- This is the fixed top frame of a mobile robot's base. A lift-out cover fills its middle.
- Datum: the robot arm's axis; x across, y ahead.
- It rests on two side rails of 50 mm square tube, centred at x = ±448 and running from y = -1,103 to 283. Each has M6 threads at y = -980, -700, -440, -200, 20 and 200.
- Cross rails at y = -1,078 and 250, level with the side rails, carry the ends of the cover. They need at least 30 mm of width under it.
- Ten steel tabs, 40 mm wide and 5 mm thick, are welded under the opening's long edges, five a side, and carry the cover's sides. They reach 14 mm under the frame, and must clear the side rails.
- The rails belong to a weldment and may be out by a few millimetres. Their threads are cut after welding.
- Side panels, with outer faces at x = ±478, end 31 mm below the top surface.
- Load: its own weight, the cover's 23.5 kg, and a dropped 6 kg carton.
- Hands touch its edges. 120 a year.

A frame that drops over a weldment needs play. The deck is one 3 mm DC01 sheet, laser-cut, with all four edges folded down 30 mm. It measures 960 × 1,400 mm outside, which leaves 4 mm between rim and rails. The rim stiffens the narrow frame and ends 1 mm above the side panels. At the corners the folds stop short of each other, so they need no corner weld. The laser leaves all cut edges sharp, and hands touch them, so they get a 0.3 mm chamfer before the deck is painted. It is cut, but not drawn.

The opening is 810 × 1,348 mm with 10 mm corners. That leaves 75 mm of frame along the side rails, enough for the screws. Its inner 18 mm lie beside the rail: the tabs take 14 and clear the rail by 4 mm, as the rim does. Front and rear strips are only 30 and 22 mm wide, so 35 mm of each cross rail stays free to carry the cover.

Twelve 7.5 mm holes give the M6 screws 0.75 mm of play all round. Laser cutting and folding need no tool of their own, which suits 120 a year.

CAD program (build123d, mm):

```python
"""Deck. Heights count from the ground: its top surface lies at z = 760."""

from collections import namedtuple
from build123d import *

TOP, SIDE, END = Plane.XY, Plane.XZ, Plane.YZ


def grid(us, vs):
    return [(u, v) for u in us for v in vs]


def both(half, middle=0):
    return middle - half, middle + half


DECK, DECK_HALF, DECK_FRONT, DECK_BACK, DECK_RIM, DECK_THICK = 760, 480, 290, -1110, 30, 3
POST = (50, 5)
POST_Y = (-50, -570, -1081)
SHEET_HOLE = 7.5
EDGE_BREAK = 0.3  # chamfer on all cut edges, as hands meet them; it is cut before painting, but not drawn
WELD_PLAY = 4  # between the welded chassis and a sheet that fits over it; its threads for deck, panels, lid and arm are cut after welding
RAIL_X, RAIL_ENDS = DECK_HALF - DECK_THICK - WELD_PLAY - POST[0] / 2, (DECK_BACK + DECK_THICK + WELD_PLAY, DECK_FRONT - DECK_THICK - WELD_PLAY)
CROSS_Y = (RAIL_ENDS[0] + POST[0] / 2, POST_Y[1], 250)
DECK_SCREW_Y = (-980, -700, -440, -200, 20, 200)
HATCH_HALF = 405
HATCH_ENDS = (CROSS_Y[0] - 10, CROSS_Y[2] + 10)


def shape(points, plane=TOP, radius=0):
    """A sketch through the points, its corners rounded."""
    with BuildSketch(plane) as sketch:
        area = sum(a[0] * b[1] - a[1] * b[0] for a, b in zip(points, [*points[1:], points[0]]))
        Polygon(*(points if area > 0 else points[::-1]), align=None)
        if radius:
            fillet(sketch.vertices(), radius)
    return sketch.sketch


def oblong(us, vs, plane=TOP, radius=0):
    return shape([(us[0], vs[0]), (us[1], vs[0]), (us[1], vs[1]), (us[0], vs[1])], plane, radius)


def discs(points, diameter, plane=TOP):
    with BuildSketch(plane) as sketch:
        with Locations(*points):
            Circle(diameter / 2)
    return sketch.sketch


def folded(points, thick, plane=TOP):
    """The edge of a sheet that is bent along these points of its middle, to an inner radius of one thickness."""
    with BuildSketch(plane) as sketch:
        with BuildLine():
            FilletPolyline(*points, radius=1.5 * thick)
        trace(line_width=thick)
    return sketch.sketch


Tray = namedtuple("Tray", "half back front top rim thick")
DECK_TRAY = Tray(DECK_HALF, DECK_BACK, DECK_FRONT, DECK, DECK_RIM, DECK_THICK)
RIM_SCREWS = grid(both(RAIL_X), DECK_SCREW_Y)


def tray_body(tray):
    """A sheet with its four edges folded down."""
    half, back, front, top, rim, t = tray
    channel = lambda a, b: [(a + t / 2, top - rim), (a + t / 2, top - t / 2), (b - t / 2, top - t / 2), (b - t / 2, top - rim)]
    extrude(folded(channel(-half, half), t, SIDE.offset(2 * t - front)), amount=front - back - 4 * t, dir=(0, -1, 0))
    extrude(folded(channel(back, front), t, END), amount=half - 2 * t, both=True)


def hatch(inset=0):
    return oblong(both(HATCH_HALF - inset), (HATCH_ENDS[0] + inset, HATCH_ENDS[1] - inset), radius=10 - inset)


def deck_holes():
    return discs(RIM_SCREWS, SHEET_HOLE) + hatch()


with BuildPart() as deck:
    tray_body(DECK_TRAY)
    extrude(deck_holes(), amount=DECK, mode=Mode.SUBTRACT)

result = deck.part
```
